A robot's forearm hangs on this shaft and rolls with it. Datum: the front bearing's outer face. Plus is towards the hand, minus towards the servo.

- Two bearings, 6 mm bore, inner races 8.4 mm across outside: one from 0 to -5 mm, one from -11.2 to -16.2 mm, with a loose spacer between them.
- Servo coupling: 6 mm bore, from -22.1 to -29.6 mm, M4 set screw at -25.6 mm. The servo's horn closes it at -29.6 mm and must not be touched.
- Forearm plug: 6 mm bore, from 5.9 to 21.9 mm, M4 set screw at 16.4 mm, in line with the other. It must be drawn tight endways.
- The shaft may have no more than 0.5 mm of end play.
- Loads: 0.8 N m of bending at the front bearing, 1.08 N m of twist at stall.
- 500 a year.

The shaft is turned from stainless 303, which cuts freely and needs no coating that would spoil the bearing fit. It measures 5.98 mm (f6), to slide into 6 mm bearings with less than 0.02 mm of play. Bending gives 800 / 21.2 = 38 MPa.

A collar 8 mm in diameter fills the 5.9 mm between front bearing and plug. It touches only the inner race. Behind the rear bearing a groove 5 mm in diameter takes a clip, which leaves 0.3 mm of end play. The groove sees only twist, 1,080 / 24.5 = 44 MPa.

The hand end stops 1 mm inside the plug, so a washer and an M3 screw in the shaft's end draw the plug against the collar. The servo end stops 1 mm short of the horn.

Flats 2.5 mm from the axis, both on the same side, give the two set screws a seat. They also keep burrs from the screws off the round surface, so coupling and plug still come off for repair.

The model, in build123d:

```python
"""Roll shaft. Collar and clip hold it in its bearings; a screw in its end draws the plug against the collar.
z = 0 is the shaft's servo end, at -28.6 from the brief's datum; z runs towards the hand."""

from math import radians, tan
from build123d import *

T = 2
TAP_DRILL = {3: 2.5, 4: 3.3}
EDGE = 0.3  # chamfer on turned pieces, and lead-in of seats
F686 = (6, 13, 5, 15, 1.1)
CLIP = (5, 11, 0.7)  # DIN 6799 5: groove, outside, thickness
SHAFT_D = 6
SHAFT_FLAT = 2.5
HEAD_FRONT = 23
ROLL_SHAFT_START = -4.5
COLLAR_D = 8
ROLL_BLOCK = (18, 26, 12)  # holds the second bearing, behind the head's front wall: height, width, thickness
BLOCK_X = HEAD_FRONT - T - ROLL_BLOCK[2]
CLIP_X, CLIP_GROOVE = BLOCK_X - F686[4] - 1, 0.8  # leaves the shaft 0.3 of end play
TUBE_START = 30
PLUG_L = 16


def holes(d, *points):
    with Locations(*points):
        Circle(d / 2, mode=Mode.SUBTRACT)


def turned(*profile):
    """Revolves (radius, z) corners about z, in the part being built."""
    with BuildSketch(Plane.XZ) as half:
        Polygon(*profile, align=None)
    revolve(half.sketch, Axis.Z)


def bore(d, start, end, point=False, at=(0, 0)):
    """A drilled hole along z; point: it is blind, and ends in the drill's point."""
    tip = end + (d / 2 / tan(radians(59)) * (1 if end > start else -1) if point else 0)
    with BuildSketch(Plane((*at, 0), (1, 0, 0), (0, -1, 0))) as half:
        Polygon((0, start), (d / 2, start), (d / 2, end), (0, tip), align=None)
    revolve(half.sketch, Axis((*at, 0), (0, 0, 1)), mode=Mode.SUBTRACT)


ROLL_COLLAR = (HEAD_FRONT + F686[4] - ROLL_SHAFT_START, TUBE_START - ROLL_SHAFT_START)
ROLL_SHAFT_L = ROLL_COLLAR[1] + PLUG_L - 1
ROLL_FLATS = [(0, 6), (ROLL_COLLAR[1] + 4, ROLL_SHAFT_L)]
ROLL_GROOVE = CLIP_X - ROLL_SHAFT_START
ROLL_THREAD = 7.5, 10  # tapped, drilled


def roll_shaft_blank():
    r, collar = SHAFT_D / 2 - 0.008, COLLAR_D / 2  # f6, for two bearings F686
    with BuildPart() as blank:
        turned((0, 0), (r - EDGE, 0), (r, EDGE), (r, ROLL_COLLAR[0]), (collar, ROLL_COLLAR[0]), (collar, ROLL_COLLAR[1]), (r, ROLL_COLLAR[1]),
               (r, ROLL_SHAFT_L - EDGE), (r - EDGE, ROLL_SHAFT_L), (0, ROLL_SHAFT_L))
    return blank.part


with BuildPart() as shaft:
    add(roll_shaft_blank())
    with BuildSketch(Plane.XY.offset(ROLL_GROOVE)):  # for clip DIN 6799 5
        Circle(SHAFT_D / 2)
        holes(CLIP[0], (0, 0))
    extrude(amount=CLIP_GROOVE, mode=Mode.SUBTRACT)
    bore(3, ROLL_SHAFT_L, ROLL_SHAFT_L - ROLL_THREAD[0])
    bore(TAP_DRILL[3], ROLL_SHAFT_L, ROLL_SHAFT_L - ROLL_THREAD[1], point=True)
    for start, end in ROLL_FLATS:  # for the set screws
        with Locations((SHAFT_FLAT, 0, start)):
            Box(1, SHAFT_D, end - start, align=(Align.MIN, Align.CENTER, Align.MIN), mode=Mode.SUBTRACT)

result = shaft.part
```
